Two upright side plates join a mobile medical tower's iron deck to its sloping head plate; design one that serves both sides. With x rearward and z up from the floor under the axle, the deck is at z 114, with M6 screws from below at x -32, 125 and 198 and a 4 mm dowel at x 40. A 25.4 mm axle crosses at x 0, z 125. The head plate's underside slopes down rearward at 30 degrees through (289, 887), with M5 screws 40 uphill and 50 downhill and a dowel 5 downhill. Cross rails take M5 pairs at x 67.7 and 80.7, z 308 and 542. A handle bracket takes M8 at (235, 893) and (218, 874). Wheel arch M5: (-34, 205), (72, 220), (136, 140). Board tray M4: (137, 777), (74, 641). Connector panel M4: (193, 281), (214, 229). The rear cover takes M4 at about (187, 329), (196, 512) and (291, 693). Cable clamps take M4 at (116, 562), (126, 524) and (172, 540). The plate must clear the base's rear wall, which stands from x 216 on and up to z 199, and the cable drives on the rails: they reach back to x 61.5 from z 299 to 551, and to x 74 at their pinions and belts, z 327 to 382 and 468 to 523, counting the 9 mm that each drive slides down or up into its place. At worst one plate takes the handle's whole push, 220 N at z 938. Yearly need: 300.

The rails and the board tray hang between these plates and the head plate lies on top of them, so position matters more than strength. The handle's push gives 220 x 824 mm = 181 N m at the deck. Over the 230 mm between the outer screws that is about 790 N on an M6.

The thickness comes from the threads in the edges: an M6 in 9.53 mm plate keeps 1.8 mm of metal each side. The threads and dowel holes in the edges lie in the middle of the thickness and all other holes go right through, so one part serves left and right.

The outline is milled from 6061-T6, about 803 mm tall; the holes in its edges need further settings. No end mill can cut a sharp inside corner: one of 6 mm would leave up to 0.75 mm in those of the outline, in the steps of the front edge and beside the lugs. They have a radius of 3 mm, and still keep 2 mm from the drives' pinions and belts; the notch's have 12 mm. A notch 32 mm wide clears the axle. Small lugs on the rear edge reach out to the cover's screws. Five windows with 10 mm corners take out weight and let leads through. Dowel holes at the deck and under the head plate set the position, and the screws only clamp.

The part in FreeCAD (millimetres):

```python
"""Spine plate. x and y are the tower's x and z."""

import math
import FreeCAD as App
import Part
from FreeCAD import Vector


def sin(degrees):
    return math.sin(math.radians(degrees))


def cos(degrees):
    return math.cos(math.radians(degrees))


def at(x, y, way):
    """A place in the middle of the plate's thickness whose z points along way, its x to the right of that."""
    z_dir = Vector(way[0], way[1], 0)
    x_dir = Vector(way[1], -way[0], 0)
    return App.Placement(Vector(x, y, PLATE / 2), App.Rotation(x_dir, Vector(0, 0, -1), z_dir))


SIDES = (-1, 1)                         # near, far
PLATE = 9.53
PITCH = {3: 0.5, 4: 0.7, 5: 0.8, 6: 1, 8: 1.25, 10: 1.5, 12: 1.75}
TAP_DRILL = {3: 2.5, 4: 3.3, 5: 4.2, 6: 5, 8: 6.8, 10: 8.5, 12: 10.2}
CLEAR = {3: 3.4, 4: 4.5, 5: 5.5, 6: 6.6, 8: 9}
DOWEL = 4                               # ISO 2338 m6: pressed into one piece, sliding in the other
DOWEL_SLIDE = DOWEL + 0.03
WALL = 5
REAR_LINE = [(250, 70), (252, 140), (238, 205), (202, 295), (183, 400), (198, 500), (251, 620), (327, 740), (401, 860), (448, 940)]
LEAN = 30                               # of the top face
TOP_MID = (296, 900)                    # middle of the top face
COVER_SCREWS_Z = (330, 510, 690)
HEAD = at(*TOP_MID, (sin(LEAN), cos(LEAN)))  # on the top face, x down its slope
SPINE_SCREWS_X, SPINE_DOWEL_X = (-32, 125, 198), 40
SPINE_FRONT = [(130, 825), (88, 745), (40, 630), (40, 592), (62, 565), (62, 530), (77, 524), (77, 326), (62, 320), (62, 290), (-48, 258)]
SPINE_REAR = [(172, 350), (168, 410), (176, 470), (200, 540), (243, 630), (316, 745), (352, 805)]
SPINE_WINDOWS = [[(-18, 168), (48, 168), (48, 250), (-18, 234)],
                 [(98, 168), (188, 168), (188, 215), (162, 275), (98, 275)],
                 [(104, 352), (142, 352), (142, 470), (154, 505), (104, 505)],
                 [(100, 585), (190, 585), (255, 705), (140, 705)],
                 [(160, 735), (275, 735), (318, 808), (236, 862), (205, 830)]]
SPINE_CORNER_R = 3                      # of the outline's inside corners, for the end mill
HANDLE_CORNERS = [(223, 930), (321, 1038), (484, 938)]  # x, z
HANDLE_WAY = (Vector(*HANDLE_CORNERS[1], 0) - Vector(*HANDLE_CORNERS[0], 0)).normalize()
GRIP_H = 44
GRIP_AT = 32
GRIP_ROOM = 22
GRIP_SCREWS = [(34, -13), (34, 13)]
DECK_Z = 114
LEG_TOP = 199
DECK_END = 216
WHEEL_D = 250
AXLE_Z = WHEEL_D / 2
ARCH_SCREWS = [(-34, 205), (72, 220), (136, 140)]  # x, z
DRIVE_X, DRIVE_Z = 52, 425
RAIL = (25.4, 19.05)
RAIL_AT = 117
RAIL_END_SCREWS = 13
HEAD_OUTLINE = [(-82, 95), (-58, 106), (-58, 129), (70, 129), (88, 108)]  # one half
HEAD_SCREWS_X = (-40, 50)
HEAD_DOWEL_X = 5
HEAD_UNDER = -WALL - PLATE
TRAY = at(92, 715, (cos(25), -sin(25)))
TRAY_SCREWS = (75, 15)
PANEL = at(203, 255, (cos(22), sin(22)))
PANEL_H = 84
PANEL_SCREWS = 28
SPINE_CLIPS = [(116, 562), (126, 524), (172, 540)]


def move(place, x, z):
    """The place, moved along its own x and z."""
    return place * App.Placement(Vector(x, 0, z), App.Rotation())


def spot(place, x, z):
    """The plate's x and y of a point given in the x and z of a place."""
    point = move(place, x, z).Base
    return (point.x, point.y)


def slab(corners):
    """A polygon, as thick as the plate."""
    points = [Vector(x, y, 0) for x, y in corners]
    return Part.Face(Part.makePolygon(points + points[:1])).extrude(Vector(0, 0, PLATE))


def uprights(shape):
    """The edges that run through the thickness of a slab."""
    return [e for e in shape.Edges if abs(e.CenterOfMass.z - PLATE / 2) < 0.01]


def through(diameter, spots):
    """Holes through the thickness of the plate."""
    return [Part.makeCylinder(diameter / 2, PLATE, Vector(x, y, 0)) for x, y in spots]


def bore(place, diameter, depth):
    """A hole that runs down from a place."""
    return Part.makeCylinder(diameter / 2, depth, place.Base, place.Rotation.multVec(Vector(0, 0, -1)))


def tapped(place, size, depth):
    """A blind thread, with room under it for the tap."""
    return [bore(place, size, depth),
            bore(place, TAP_DRILL[size], depth + 2.5 * PITCH[size])]


def on_line(line, z):
    """The place at height z on the rear face; its z points out of the tower."""
    curve = Part.BSplineCurve()
    curve.interpolate([Vector(x, height, 0) for x, height in line])
    hit = curve.intersectCS(Part.Plane(Vector(0, z, 0), Vector(0, 1, 0)))[0][0]
    point = Vector(hit.X, hit.Y, hit.Z)
    up = curve.toShape().tangentAt(curve.parameter(point))
    return at(point.x, point.y, (up.y, -up.x))


def inside_corner(here, face):
    """Whether two straight edges meet in an inside corner: a point between them then lies off the face."""
    ways = [(edge.CenterOfMass - here).normalize() for edge in face.Edges
            if any(v.Point.distanceToPoint(here) < 0.01 for v in edge.Vertexes)]
    return face.distToShape(Part.Vertex(here + ways[0] + ways[1]))[0] > 0.05


def rail_places():
    """The middle of each rail's front face; the upper is the lower, turned over."""
    return [at(DRIVE_X + PLATE, DRIVE_Z + side * RAIL_AT, (-1, 0)) for side in SIDES]


# the middle of a plug's socket; x points to the rear, z up the handle's leg
handle_socket = move(at(*HANDLE_CORNERS[0], HANDLE_WAY), 0, -GRIP_AT)

top = [spot(HEAD, x, HEAD_UNDER) for x in (HEAD_OUTLINE[3][0], HEAD_OUTLINE[1][0] - 1)]
handle = [spot(handle_socket, GRIP_ROOM, side * (GRIP_H / 2 + 2)) for side in (1, -1)]
panel = [spot(PANEL, side * PANEL_H / 2, 0) for side in (1, -1)]
foot = [(SPINE_FRONT[-1][0], DECK_Z), (-16, DECK_Z), (-16, AXLE_Z + 17), (16, AXLE_Z + 17), (16, DECK_Z), (DECK_END - 2, DECK_Z), (DECK_END - 2, LEG_TOP + 5)]
lugs = [move(on_line(REAR_LINE, z), 0, -WALL) for z in COVER_SCREWS_Z]

# outline
plate = slab(foot + panel + SPINE_REAR + top + handle + SPINE_FRONT)
plate = plate.multiFuse([slab([spot(lug, x, z) for x, z in ((-9, 0), (9, 0), (24, -20), (-24, -20))]) for lug in lugs])
plate = plate.removeSplitter().Solids[0]
plate = plate.makeFillet(12, [e for e in uprights(plate)
                              if abs(e.CenterOfMass.x) < 17 and abs(e.CenterOfMass.y - AXLE_Z - 17) < 1])
face = [f for f in plate.Faces if abs(f.CenterOfMass.z) < 0.01][0]
corners = [e for e in uprights(plate)
           if e.CenterOfMass.y > LEG_TOP
           and inside_corner(Vector(e.CenterOfMass.x, e.CenterOfMass.y, 0), face)]  # all above the notch
plate = plate.makeFillet(SPINE_CORNER_R, corners)

# windows
windows = [slab(window) for window in SPINE_WINDOWS]
plate = plate.cut([window.makeFillet(10, uprights(window)) for window in windows])

# holes through the thickness
holes = through(CLEAR[5], [spot(rail, 0, -RAIL[0] / 2 + side * RAIL_END_SCREWS / 2) for rail in rail_places() for side in SIDES])
holes += through(CLEAR[8], [spot(handle_socket, x, z) for x, z in GRIP_SCREWS])
holes += through(4, SPINE_CLIPS)
holes += through(CLEAR[4], [spot(TRAY, side * TRAY_SCREWS[0], TRAY_SCREWS[1]) for side in SIDES])
holes += through(5, ARCH_SCREWS)

# holes into the edges
for x in SPINE_SCREWS_X:
    holes += tapped(at(x, DECK_Z, (0, -1)), 6, 16)
for x in HEAD_SCREWS_X:
    holes += tapped(move(HEAD, x, HEAD_UNDER), 5, 14)
for place in (at(SPINE_DOWEL_X, DECK_Z, (0, -1)), move(HEAD, HEAD_DOWEL_X, HEAD_UNDER)):
    holes.append(bore(place, DOWEL_SLIDE, 11))
for place in lugs + [move(PANEL, side * PANEL_SCREWS, 0) for side in SIDES]:
    holes += tapped(place, 4, 10)

result = plate.cut(holes).removeSplitter()
Part.show(result)
```
